Job: measure 0.3 cm³ of oil per stroke in an 8 H7 bore, and show from outside whether the barrel is full.

All depths are from the flat stop above the piston. Oil enters through a slot in that stop, 3.3 to 4 mm from the axis, which must stay open when the piston rests there. A coil spring, 5.2 mm inside and 7 outside, pushes up with 26 N at rest; it is then 24 mm long and stands on a cap's floor at 29 mm. That floor must also end the stroke, before the spring is solid. A 3.2 mm hole runs down through the cap to its outer end at 37.5. Nothing may show there at rest, and at least 4 mm must show when full.

Seal with the stocked 5.3 x 1.5 O-ring. Pressure reaches 28 bar, which is 141 N on the bore; the compressed spring takes 38 N of it.

An 8 mm bore has 50.3 mm² of area, so 0.3 cm³ takes 6 mm of stroke. The lengths follow from that.

The head is 5 mm long, crown included, and puts the spring at its 24 mm. Below it an 18 mm stem stops 6 mm short of the cap's floor. At 4.9 mm across it also guides the spring. Full pressure leaves 141 − 38 = 103 N on the stem's end, which bears on 7.9 mm² round the hole: 13 MPa, easy for brass.

A 3 mm pin, 14 long, ends 0.5 mm inside the cap at rest and 5.5 mm outside when full. On top, a crown 4 mm across and 1 high keeps the oil slot clear.

The head is 7.94 mm across, with a groove 2 wide and 5.4 in diameter. That squeezes the 1.5 mm cord by 13%, enough to seal with modest friction. It is turned from brass bar, with pin, stem and groove in one chucking and the crown in a second. The 23 mm from crown to stem end sets the dose, so that length is held closely.

The model, in FreeCAD:

```python
"""Piston. Origin on the crown, which keeps the oil slot in the stop open at rest. The stem's length sets the dose;
the indicator pin under it comes out of the cap while the barrel is charged."""

import FreeCAD as App
import Part
from FreeCAD import Vector

EDGE = 0.3
STROKE = 6
PISTON_D, PISTON_L, CROWN_D, CROWN_L = 7.94, 5, 4, 1
GROOVE_D = 5.4
GROOVE_W = 2
GROOVE_AT = 3
PIN_D, PIN_L = 3, 14
SPRING_L = 24
STEM_D, STEM_L, STEM_EDGE = 4.9, SPRING_L - STROKE, 0.2


def turned(outline):
    """A solid about Z from (diameter, z) corners."""
    corners = [(0, outline[0][1])] + outline + [(0, outline[-1][1])]
    points = [Vector(d / 2, 0, z) for d, z in corners]
    section = Part.Face(Part.makePolygon(points + [points[0]]))
    return section.revolve(Vector(0, 0, 0), Vector(0, 0, 1), 360)


end = -PISTON_L - STEM_L
groove_top = -GROOVE_AT + GROOVE_W / 2
groove_bottom = -GROOVE_AT - GROOVE_W / 2
piston = turned([
    (CROWN_D, 0), (CROWN_D, -CROWN_L),
    (PISTON_D - 2 * EDGE, -CROWN_L), (PISTON_D, -CROWN_L - EDGE),
    (PISTON_D, groove_top), (GROOVE_D, groove_top),
    (GROOVE_D, groove_bottom), (PISTON_D, groove_bottom),
    (PISTON_D, -PISTON_L + EDGE), (PISTON_D - 2 * EDGE, -PISTON_L),
    (STEM_D, -PISTON_L), (STEM_D, end + STEM_EDGE), (STEM_D - 2 * STEM_EDGE, end),
    (PIN_D, end), (PIN_D, end - PIN_L + EDGE), (PIN_D - 2 * EDGE, end - PIN_L),
])

result = piston
Part.show(result)
```
